Carries one driven wheel's axle on the side of a 120 kg indoor robot, and holds the gearbox that drives it. Stations run outward along the axle from the side plate's outer face.
- Side plate: 10 mm steel with a 100 mm hole and four M10 threads on a 124 mm circle.
- Gearbox, inboard: face at −13, four M8 threads on an 80 mm circle, at the same angles as the M10 ones, and a 52 mm pilot that reaches to −9.1.
- Two 6205 bearings (25 × 52 × 15 mm) start at −9 and 20, with a 14 mm spacer between their outer rings and another between their inner rings. They go in from inboard and must not move outward.
- Axle collar: 31 mm diameter, from 35 to 39. The wheel hub turns from 39 outward.
- Load: 1.2 kN radial at station 55, with 400 N sideways at the tyre, 150 mm from the axis. The gearbox reacts with 34 Nm, 100 Nm in shocks.
- Quantity: 200 a year.

Wheel, bearings and gearbox must share one axis, so I turn the piece from C45 bar and cut spigot and bearing bore in one chucking. The 99.96 mm spigot carries the load into the side plate, and the four M10 screws clamp the 144 mm flange.

The 52 mm bore runs straight from the inboard end to a 3 mm lip at station 35, which stops the outer bearing and, through the outer rings' spacer, the inner one. The spigot ends at −13, flush with the gearbox's face. The gearbox's pilot enters the same bore, so it is centred and closes the bearings in.

The outer bearing sees (1,200 × 56.5 + 400 × 150) / 29 = 4.4 kN. The barrel is 64 mm across, a 6 mm wall, stressed to about 5 MPa. A wall over 7.5 mm would foul the M8 heads, which reach in to a radius of 33.5 mm. It ends at 38, 1 mm short of the hub.

The model, in CadQuery:

```python
"""Bearing housing."""

import math
import cadquery as cq

CLEAR = {3: 3.4, 4: 4.5, 5: 5.5, 6: 6.6, 8: 9, 10: 11}  # ISO 273 medium
LEAD = 0.5  # lead-in chamfer


def ring(diameter, count, start=0):
    turns = [math.radians(start + 360 * k / count) for k in range(count)]
    return [(diameter / 2 * math.cos(t), diameter / 2 * math.sin(t)) for t in turns]


BEARING_D = 52
BEARING_W = 15
BEARING_AT = (-9, 20)
BEARING_END = BEARING_AT[1] + BEARING_W
SPIGOT_D, SPIGOT_L, HOUSING_D, HOUSING_T, BARREL_D, LIP_D, LIP_T = 100, 13, 144, 10, 64, 46, 3
HOUSING_SCREWS, GEARBOX_SCREWS = ring(124, 4, 45), ring(80, 4, 45)


def spin(profile):
    """Revolves (radius, z) corners about Z."""
    return cq.Workplane("XZ").polyline(profile).close().revolve(360, (0, 0), (0, 1))


HOUSING_END = BEARING_END + LIP_T
SPIGOT_R = SPIGOT_D / 2 - 0.02
HOUSING_IN = [(SPIGOT_R - 1, -SPIGOT_L), (SPIGOT_R, 1 - SPIGOT_L), (SPIGOT_R, 0), (HOUSING_D / 2 - LEAD, 0), (HOUSING_D / 2, LEAD),
              (HOUSING_D / 2, HOUSING_T - LEAD)]
HOUSING_OUT = [(HOUSING_D / 2 - LEAD, HOUSING_T), (BARREL_D / 2, HOUSING_T), (BARREL_D / 2, HOUSING_END - 1), (BARREL_D / 2 - 1, HOUSING_END)]
HOUSING_BORE = [(LIP_D / 2, HOUSING_END), (LIP_D / 2, BEARING_END), (BEARING_D / 2, BEARING_END), (BEARING_D / 2, LEAD - SPIGOT_L),
                (BEARING_D / 2 + LEAD, -SPIGOT_L)]

result = (
    spin(HOUSING_IN + HOUSING_OUT + HOUSING_BORE)
    .copyWorkplane(cq.Workplane("XY", origin=(0, 0, HOUSING_T)))
    .pushPoints(HOUSING_SCREWS)
    .hole(CLEAR[10])
    .pushPoints(GEARBOX_SCREWS)
    .hole(CLEAR[8])
)
```
